- Middle gear of a greased wheel drive in a small robot car: it is driven at 4:1 and drives on at 1.75:1.
- It turns loose on the wheel shaft, journal 5.55 mm. The shaft does 200 rpm, this gear 800.
- Datum: shaft axis, z = 0 at the case's joint face; mm.
- Both mating gears sit on an axis 11.25 away, module 0.5, 20°. Driver: 9 teeth, profile shift +0.4, tip radius 2.9, z −2.7 to 2.9. Driven: 28 teeth, shift +0.15, tip radius 7.6, z 3 to 4.55.
- A bearing boss ends at z −1.4; a shaft collar begins at 4.8. Crown teeth nearby reach up to z −1.8.
- Case walls are about 10 from the axis.
- Peak torque: 0.02 N m.
- Made 40,000 times a year.

The ratios and mating gears fix the teeth: a 36-tooth wheel and a 16-tooth pinion, moulded as one piece in acetal. The shaft is acetal too, a pair that wears when dry, so it runs greased.

Unshifted, 16 and 28 teeth suit an axis distance of 11 mm, not 11.25. A shift of +0.4 on the pinion, with its mate's +0.15, corrects that and also thickens the part where it is thinnest: 0.65 mm of plastic remains between tooth root and bore, against 0.45 without it. The wheel takes −0.35 to suit the same distance.

The pinion passes 0.02 N m / 4 mm = 5 N. Over the 1.55 mm shared with its mate, with a form factor of 0.3, the tooth sees about 22 MPa, safe for acetal.

The wheel is 1.8 mm thick and starts at z −1.3, 0.5 mm above the crown teeth. The whole gear is 6 mm long, with 0.1 mm of play at each end. The bore is 5.7 mm, 0.15 over the journal.

CAD program (build123d, mm):

```python
"""Idler gear."""

from math import acos, cos, pi, radians, sin, tan
from build123d import *

JOURNAL_D = 5.55
RUN_PLAY = 0.15
MODULE, PRESSURE_ANGLE, BACKLASH, DEDENDUM = 0.5, radians(20), 0.1, 1.4
IDLER_WHEEL = (36, -0.35, 9.35)
IDLER_PINION = (16, 0.4, 4.7)
IDLER_Z = (-1.3, 0.5, 4.7)
CUT = Mode.SUBTRACT


def turned(points, mode=Mode.ADD):
    """A section of (radius, z) points, revolved about z."""
    with BuildSketch(Plane.XZ) as section:
        with BuildLine():
            Polyline(*points, close=True)
        make_face()
    revolve(section.sketch, Axis.Z, mode=mode)


def polar(r, angle):
    return r * cos(angle), r * sin(angle)


def involute(angle):
    return tan(angle) - angle


def half_tooth(gear, r):
    """Half the angle that a tooth takes up at radius r."""
    teeth, shift, _ = gear
    pitch_r = MODULE * teeth / 2
    thick = MODULE * (pi / 2 + 2 * shift * tan(PRESSURE_ANGLE)) - BACKLASH / 2
    return thick / (2 * pitch_r) + involute(PRESSURE_ANGLE) - involute(acos(min(pitch_r * cos(PRESSURE_ANGLE) / r, 1)))


def gear_outline(gear, z, on_pin=False):
    """Involute teeth, one of them centred on +x; on_pin turns the gear so that a gap faces -x instead."""
    teeth, shift, tip_r = gear
    root_r = MODULE * (teeth / 2 - DEDENDUM + shift)
    foot_r = max(MODULE * teeth / 2 * cos(PRESSURE_ANGLE), root_r)
    with BuildSketch(Plane.XY.offset(z)) as outline:
        with BuildLine():
            for k in range(teeth):
                middle = 2 * pi * k / teeth + on_pin * (pi + pi / teeth)
                at = lambda r, side, turn=0: polar(r, middle + turn + side * half_tooth(gear, r))
                for side in (-1, 1):
                    ThreePointArc(*[at(r, side) for r in (foot_r, (foot_r + tip_r) / 2, tip_r)])
                    if foot_r > root_r:
                        Line(at(root_r, side), at(foot_r, side))
                Line(at(tip_r, -1), at(tip_r, 1))
                Line(at(root_r, 1), at(root_r, -1, 2 * pi / teeth))
        make_face()
    return outline.sketch


def toothed(gear, z0, z1, on_pin=False):
    extrude(gear_outline(gear, z0, on_pin), z1 - z0, dir=(0, 0, 1))


def bore(d, z0, z1, lead=0.3):
    """A through bore with a lead-in at z0."""
    way = 1 if z1 > z0 else -1
    turned([(0, z0), (d / 2 + lead, z0), (d / 2, z0 + way * lead), (d / 2, z1), (0, z1)], CUT)


with BuildPart() as gear:
    toothed(IDLER_WHEEL, *IDLER_Z[:2])
    toothed(IDLER_PINION, *IDLER_Z[1:])
    bore(JOURNAL_D + RUN_PLAY, IDLER_Z[0], IDLER_Z[2])

result = gear.part
```
